In the base of a robot, an energy chain 40 mm wide lays itself down and lifts off again in a circle as the robot turns, up to 160° each way. It would rub on a raw cast-iron floor, so it needs a track. Radii count from the robot's axis. The chain runs at a mean radius of 122 mm, and the floor is flat from 90 to 154 mm. The chain's fixed clamp stands on the track; its two M5 screws go into the floor at 101.5 and 142.5 mm, on one radial line. The drum is closed and dry, and the track can't be taken out again without lifting the turntable off. 200 robots are built each year.

The track must slide well, wear slowly and never need grease, because it is shut in once the robot is built. Acetal does that. A flat ring is laser-cut from 5 mm sheet, with no tool to pay for.

The chain covers 102 to 142 mm. The ring runs from 94 to 148 mm, so the chain has 8 mm to wander inward and 6 outward. It also keeps 4 mm clear of the floor's inner corner and 6 of the outer one, and lies flat.

Two 5.5 mm holes match the clamp's screws, which hold clamp and ring together and stop the ring from creeping round with the chain. It needs no other fastening.

The part in CadQuery (millimetres):

```python
"""Chain liner."""

import math
import cadquery as cq

CLEAR = {3: 3.4, 4: 4.5, 5: 5.5, 6: 6.6, 8: 9, 10: 11}


def sin(angle):
    return math.sin(math.radians(angle))


def cos(angle):
    return math.cos(math.radians(angle))


def polar(r, angle):
    return r * cos(angle), r * sin(angle)


LOOP_MID, CLAMP_SCREWS = 122, 41  # the harness loops round J1 at this radius, from a clamp on the floor to one under the turntable
FIXED_CLAMP = 150


def clamp_holes(angle):
    return [polar(LOOP_MID + way * CLAMP_SCREWS / 2, angle) for way in (-1, 1)]


LINER = (188, 296, 5)  # bore, diameter, thickness

liner = (
    cq.Workplane("XY")
    .circle(LINER[1] / 2)
    .circle(LINER[0] / 2)
    .pushPoints(clamp_holes(FIXED_CLAMP))
    .circle(CLEAR[5] / 2)
    .extrude(LINER[2])
)

result = liner
```
